Two thin sheets close the back of a cabinet and meet at its centreline. A strip has to cover the seam and hold both edges in one plane, because there is no upright behind them to nail to.

Depth 0 is the rear edge of the cabinet's frame, positive towards the wall.
- Sheets: 2.5 mm thick, from depth 0 to 2.5, with a 2 mm gap between them.
- The strip stands between the base's upper face at height 82 and the top's underside at height 1,678, which trap it.
- A fixed shelf has a notch for it, 16 mm wide at its floor and reaching to depth -2. Loose shelves also end at depth -2.
- It may reach to depth 6 behind the cabinet.
- The sheets push in from either side, by hand.
- Visible inside the cabinet; 30,000 a year.

An H section does the whole job: two flanges hold the sheets in plane and cover the gap, and the web stands in it. It is one constant section, so I have it extruded in white rigid PVC and sawn to length.

All the walls are 1.5 mm, which keeps the extrusion even. The web fits the 2 mm gap with 0.25 mm on each side. Overall the section is 6 mm thick, leaving slots of 3 mm, so a 2.5 mm sheet pushes in with 0.5 mm of play.

With the front flange against the sheets, it reaches to depth -1.5, which clears the shelves by 0.5 mm. The rear flange ends at 4.5 mm. A width of 15 mm passes the notch with 0.5 mm on either side and gives each sheet 6.5 mm of engagement.

The length is 1,593 mm in a space of 1,596 mm, so base and top trap it with 3 mm of play. Rigid PVC grows by about 0.07 mm per metre and kelvin, here 0.11 mm per kelvin. A strip of 1,595 mm would have only 1 mm of play, which a room 9 K warmer than the saw shop uses up, and beyond that the strip bows. The 3 mm last for about 27 K. They leave a bare end of the seam close under the top, 3 mm high at the saw shop's temperature and about 4.1 mm in a room 10 K colder.

CAD program (CadQuery, mm):

```python
"""Back profile. It stands on z = 0, the base's upper face at height 82; y = 0 is the middle of the section, at depth 1.5."""

import cadquery as cq

PROFILE_L, PROFILE_W, PROFILE_T, PROFILE_WALL = 1593, 15, 6, 1.5  # the length leaves 3 mm for growth in warmth

profile = cq.Workplane("XY").rect(PROFILE_W, PROFILE_T).extrude(PROFILE_L)

# channels on both sides of the central web
channels = (
    cq.Workplane("XY")
    .rarray((PROFILE_W + PROFILE_WALL) / 2, 1, 2, 1)
    .rect((PROFILE_W - PROFILE_WALL) / 2, PROFILE_T - 2 * PROFILE_WALL)
    .extrude(PROFILE_L)
)

result = profile.cut(channels)
```
